At a robot's elbow, one piece has to clamp two bearings' inner rings, seat and centre a fixed pulley, and pass vacuum (-80 kPa) up into a turning block.

Heights count from the upper inner ring's top face, on the joint's axis.
- Inner ring: 20 to 23.8 in diameter; the turning outer ring begins at 24.2.
- Post inside it: top at -1, with a socket 8 wide and 5 deep over a 3 mm bore, four M2.5 threads on a 14 circle from 0°, and a 2.5 pin at 45° that goes on up into the pulley.
- Pulley: underside at 4.6, 12.5 high, bore 8, opened out to a well 12 wide from 10.9 up, screwed down into the post.
- Turning block: bore 8, from 14.6 to 20.1, in a boss 11 across that dips into the pulley's well; it swings 250°.
- Seals: O-rings 5.5 x 1.5.

The belt's driving force on the pulley reaches 377 N. Clean room. 200 a year.

All four jobs share one axis, so I turn them as one piece from 304 bar.

A disc, 23 mm across and 4.6 mm thick, presses on the inner ring, clears the turning outer ring and sets the pulley's height. The post ends 1 mm lower, so the pulley's screws clamp the bearings and not the post. They pass through four 2.7 mm holes; a fifth lets the pin through.

Below, a 7.96 mm pilot enters the socket. Above, a stem of the same size centres the pulley. Its last 4.5 mm are thinner, 7.8 mm, because the block turns on them; they reach 3 mm into its bore.

Pilot and stem each have a groove 5.6 mm across. In an 8 mm bore this leaves 1.2 mm for a 1.5 mm cord, a squeeze of 20%. Both seals are radial, so small height errors don't open them. The vacuum passes through a 3 mm bore.

CAD program (OpenSCAD, mm):

```openscad
// Pulley spacer.

$fn = 96;

// taken off NOSE_D: FIT for pilot and stem, twice EASY_FIT for the nose in the turning block
FIT = 0.04;
EASY_FIT = 0.1;
B6804 = [20, 23.8, 32, 7];
BELT_W = 10;
PULLEY_HOLE = 2.7;
POST_CIRCLE = 14;
SPACER_D = 23;
PRELOAD = 0.1;  // the bearings' preload sets the upper inner ring this much below its outer ring
PILOT_L = 5;
WRIST_TEETH_H = BELT_W + 2.5;
ELBOW_BEARING_ZS = [624, 639.5];
FIXED_Z = 651;
FIXED_H = WRIST_TEETH_H;
SWIVEL_BOSS_H = 3;
NOSE_D = 8;
GROOVE_D = 5.6;
GROOVE_W = 2;
GROOVE_LIP = 0.7;
POST_BORE = 3;

TIMING_PIN_ANGLE = 45;
ELBOW_STACK_Z = ELBOW_BEARING_ZS[1] + B6804[3] - PRELOAD;
PULLEY_SPACER_T = FIXED_Z - ELBOW_STACK_Z;
FIXED_NOSE = 3.5;

SPACER_EDGE = 0.2;
eps = 0.01;

// Solid turned from (diameter, z) corners.
module turned(steps) {
    rotate_extrude()
        polygon([for (s = steps) [s[0] / 2, s[1]]]);
}

function groove(land, low) = [
    [land, low], [GROOVE_D, low],
    [GROOVE_D, low + GROOVE_W], [land, low + GROOVE_W]
];

// Spigot that passes the vacuum across a turning joint, and the pilot under it; each has an O-ring's groove near its end.
module swivel_nose(z, length, pilot_l) {
    d = NOSE_D - 2 * EASY_FIT;
    pilot = NOSE_D - FIT;

    turned([
        [0, -pilot_l], [pilot, -pilot_l],
        each groove(pilot, GROOVE_LIP - pilot_l),
        [pilot, z - 1], [d, z - 1],
        each groove(d, z + length - GROOVE_LIP - GROOVE_W),
        [d, z + length], [0, z + length]
    ]);
}

// Clamps the elbow's inner rings and seats the fixed pulley; its stem centres that pulley and ends in the swivel's nose
module pulley_spacer() {
    stem = PULLEY_SPACER_T + FIXED_H - SWIVEL_BOSS_H;

    difference() {
        union() {
            turned([
                [0, 0],
                [SPACER_D - 2 * SPACER_EDGE, 0],
                [SPACER_D, SPACER_EDGE],
                [SPACER_D, PULLEY_SPACER_T - SPACER_EDGE],
                [SPACER_D - 2 * SPACER_EDGE, PULLEY_SPACER_T],
                [0, PULLEY_SPACER_T]
            ]);
            swivel_nose(stem, FIXED_NOSE, PILOT_L);
        }

        translate([0, 0, -PILOT_L - eps])
            cylinder(d = POST_BORE, h = PILOT_L + stem + FIXED_NOSE + 2 * eps);

        for (angle = [0, 90, 180, 270, TIMING_PIN_ANGLE])
            rotate([0, 0, angle])
                translate([POST_CIRCLE / 2, 0, -eps])
                    cylinder(d = PULLEY_HOLE, h = PULLEY_SPACER_T + 2 * eps);
    }
}

pulley_spacer();
```
